The left arm holds one end of a cable bar behind a rack panel, and must lift off once its screw is out. Datum: x 0 on the inner face of the panel's side cheek, positive inward; y 0 at the panel's face, rearward; z 0 at its lower edge.

- Panel: painted face sheet to y 1.6; steel wall from y 8.5 to 10, joined to the cheek by a fold of 1 mm inside radius. A slot there spans z 23.5 to 35.2 and reaches x 1.5. An M3 x 6 screw comes inward through the cheek at y 24, z 10.5.
- Bar: its end tab lies against the arm's inner face, from y 113 to 145 and z 16.7 to 25.5, with 2.2 mm holes at y 119.5 and 141.5, z 19.8. Below the tab, the first 7 mm inward are free.

Load: 25 N up or down at y 131. The arm is part of an earth path. Dry indoor use. Quantity: 50,000 a year.

With 25 N acting 121 mm behind the wall, the arm is a cantilever, so it stands on edge. It is 1.2 mm DC01, which clears the slot by 0.3 mm; the outline is die-cut, the lip flanged, and the piece nickelled for earth contact.

The hook's finger hangs 3.5 mm below the sill, and 4.2 mm of room above the neck lets it lift out. The lower lip's front end bears in the panel's fold. Hook and heel, 17.6 mm apart, each take 25 x 121/17.6 = about 170 N under a downward load. That puts about 110 MPa in the 7.25 mm neck. Under an upward load the screw works against the hook.

An extruded collar doubles the M3 thread's length to 2.4 mm. The side is 27.5 mm high in front and 16.6 mm at the tail. The lip, 6.6 mm wide overall, stiffens the edge and steps up to pass just under the bar's tab.

The part in CadQuery (millimetres):

```python
"""Left arm. Origin: outer face, under the panel's face. The lip along its lower edge turns inward."""

import cadquery as cq

PANEL_T = 1.5  # the panel's steel wall
SUPPORT_T = 1.2  # arms and bar
BEND_R = 1.0  # inside every fold
SUPPORT_BEND = BEND_R + SUPPORT_T
WALL_Y = 8.5  # from the panel's face to the front of its steel wall
WALL_BACK = WALL_Y + PANEL_T
HOOK_PLAY = 0.1
DEPTH = 150.0
ARM_Y = WALL_BACK + BEND_R + HOOK_PLAY  # the front edge, clear of the cheek's fold
HEEL_Y = WALL_BACK + 0.4  # the lip runs on into that fold and bears there
ARM_TOP, HEEL_Z = 31.0, 3.5
TAIL_Z = 14.4
RAMP_FROM, RAMP_TO, RAMP_R = 42.0, 80.0, 15.0
LIP_W = 6.6
ARM_R = 1.5
NECK_H, HOOK_DROP, HOOK_L = 7.5, 3.5, 5.5
NOTCH_R, NOTCH_RISE = 0.6, 0.25  # of the hook's notch over the sill, whose edges seat in its round corners
HOOK_Y = WALL_Y - HOOK_PLAY  # the finger's back
ARM_SCREW_Y, ARM_SCREW_Z = 24.0, 10.5  # behind and below the hook, so that the two hold the arm both ways
BAR_Y, BAR_D, BAR_TOP = 113.0, 35.0, 25.5
RIVET_HOLE = 2.2
RIVET_DOWN, RIVET_PITCH = 5.7, 22.0
THREAD = 3.0
COLLAR_H = 1.2


def row(count, pitch):
    return [(i - (count - 1) / 2) * pitch for i in range(count)]


SILL_Z = ARM_TOP - NECK_H  # the hooks hang here
RIVET_YS = [BAR_Y + BAR_D / 2 + y for y in row(2, RIVET_PITCH)]
RIVET_Z = BAR_TOP - RIVET_DOWN


def arm_side():
    """An arm's side without its hook, as (y, z)."""
    points = [
        (HEEL_Y, HEEL_Z), (RAMP_FROM, HEEL_Z), (RAMP_TO, TAIL_Z), (DEPTH, TAIL_Z),
        (DEPTH, ARM_TOP), (HEEL_Y, ARM_TOP), (HEEL_Y, HEEL_Z),
    ]
    ramp_ends = cq.selectors.BoxSelector((RAMP_FROM - 1, HEEL_Z - 1, -1), (RAMP_TO + 1, TAIL_Z + 1, 1))
    return cq.Sketch().polygon(points).vertices(ramp_ends).fillet(RAMP_R).reset()


arm = (
    cq.Workplane("YZ")
    .placeSketch(arm_side())
    .extrude(LIP_W)
    .faces("<X")
    .edges()
    .filter(lambda e: e.BoundingBox().zmax < TAIL_Z + 1)
    .fillet(SUPPORT_BEND)
    .faces(">X or >Z or <Y or >Y")
    .shell(-SUPPORT_T)
)
arm = arm.cut(
    cq.Workplane("XY", origin=(0, 0, HEEL_Z + SUPPORT_T)).box(LIP_W, ARM_Y, ARM_TOP, centered=False)
)

front, tip, root = HOOK_Y - HOOK_L, SILL_Z - HOOK_DROP, SILL_Z + NOTCH_RISE - NOTCH_R
hook = (
    cq.Workplane("YZ")
    .polyline([(ARM_Y, ARM_TOP), (front, ARM_TOP), (front, tip), (HOOK_Y, tip), (HOOK_Y, root), (ARM_Y, root)])
    .close()
    .extrude(SUPPORT_T)
    .edges("|X")
    .edges("<Y or <Z")
    .fillet(ARM_R)
)
notch = (
    cq.Workplane("YZ")
    .center((HOOK_Y + ARM_Y) / 2, root)
    .slot2D(ARM_Y - HOOK_Y, 2 * NOTCH_R)
    .extrude(SUPPORT_T)
)
arm = arm.union(hook.cut(notch))

collar = (
    cq.Workplane("YZ", origin=(SUPPORT_T, ARM_SCREW_Y, ARM_SCREW_Z))
    .circle((THREAD + SUPPORT_T) / 2)
    .extrude(COLLAR_H)
)
screw_hole = cq.Workplane("YZ").center(ARM_SCREW_Y, ARM_SCREW_Z).circle(THREAD / 2).extrude(LIP_W)
arm = arm.union(collar).cut(screw_hole)

arm = arm.edges("|X").edges(">Z").edges(">Y").fillet(ARM_R)

rivet_holes = (
    cq.Workplane("YZ")
    .pushPoints([(y, RIVET_Z) for y in RIVET_YS])
    .circle(RIVET_HOLE / 2)
    .extrude(LIP_W)
)
result = arm.cut(rivet_holes)
```
